Six polyethylene strips, fixed only at the tail of a conveyor, carry its belt. Their free front ends lie over a carriage that slides 400 mm beneath them. Two of these parts travel with the carriage and keep the strips in line, clear of the belt's joints.

- Strips: 16 mm wide, 128 mm apart, three on each side of the middle. Their undersides are 8.4 mm above the axes of the carriage's 16 mm cross rods, which bear their weight.
- Near its front end each strip's underside tapers up by 20 mm. With the carriage out, the front part leaves the strips and must find them again.
- Mounting: rear edges of five 5 mm bars, midway between strips, 11 mm behind a rod's axis and from 3 mm above it upward.
- The carriage's rails are 720 mm apart inside.
- Make 60 a year; washed at up to 80 °C.

The comb only steers the strips sideways, so 3 mm stainless 304 sheet, laser-cut, is enough. It stands across the carriage, welded to the rear edges of the five bars and 3 mm clear of the 16 mm rod.

Each notch is 18 mm wide. That gives a strip 1 mm on either side, far more than the 0.16 mm by which it widens in a hot wash. The notch's floor is 2.4 mm below the strip, which therefore rests on the rods and not on a thin steel edge.

The upper 12 mm of each notch flares at 45° to 42 mm. As the carriage moves in, the strip's tapered underside sinks into this mouth, which catches a strip up to 13 mm out of line.

At 700 mm long, the comb clears the rails by 10 mm at each end and still leaves metal outside the outermost notches. Below the notches a 10 mm band ties the teeth together.

The part in CadQuery (millimetres):

```python
"""Strip comb. Welded behind a row of the support bars' feet; its flared notches keep the bed strips between the belt's joints.
The origin is in the middle of its lower edge, on the welded face, 4 below the rods' axes; x points to the rear.
COMB_Z and COMB_FLOOR are heights in the machine, where the rods' axes lie at 1100."""

import cadquery as cq

MEDIUM_SHEET = 3
CORNER = 3  # radius of cut corners that hands meet
SPACE = 64
SPACES = [k * SPACE for k in range(-5, 6)]
ODD_SPACES = SPACES[::2]
STRIP_W = 16
COMB_L = 700
COMB_Z = (1096, 1126)
COMB_FLOOR, COMB_PLAY, COMB_FLARE = 1106, 2, 12  # of the notch round each bed strip

(bottom, top), half = COMB_Z, (STRIP_W + COMB_PLAY) / 2
notch = [(half, COMB_FLOOR), (half, top - COMB_FLARE), (half + COMB_FLARE, top)]
outline = notch + [(-y, z) for y, z in notch[::-1]]
notches = (
    cq.Workplane("YZ")
    .placeSketch(
        cq.Sketch()
        .push([(y, -bottom) for y in ODD_SPACES])
        .polygon(outline + outline[:1])
    )
    .extrude(MEDIUM_SHEET)
)

result = (
    cq.Workplane("YZ")
    .center(0, (top - bottom) / 2)
    .rect(COMB_L, top - bottom)
    .extrude(MEDIUM_SHEET)
    .edges("|X")
    .fillet(CORNER)
    .cut(notches)
)
```
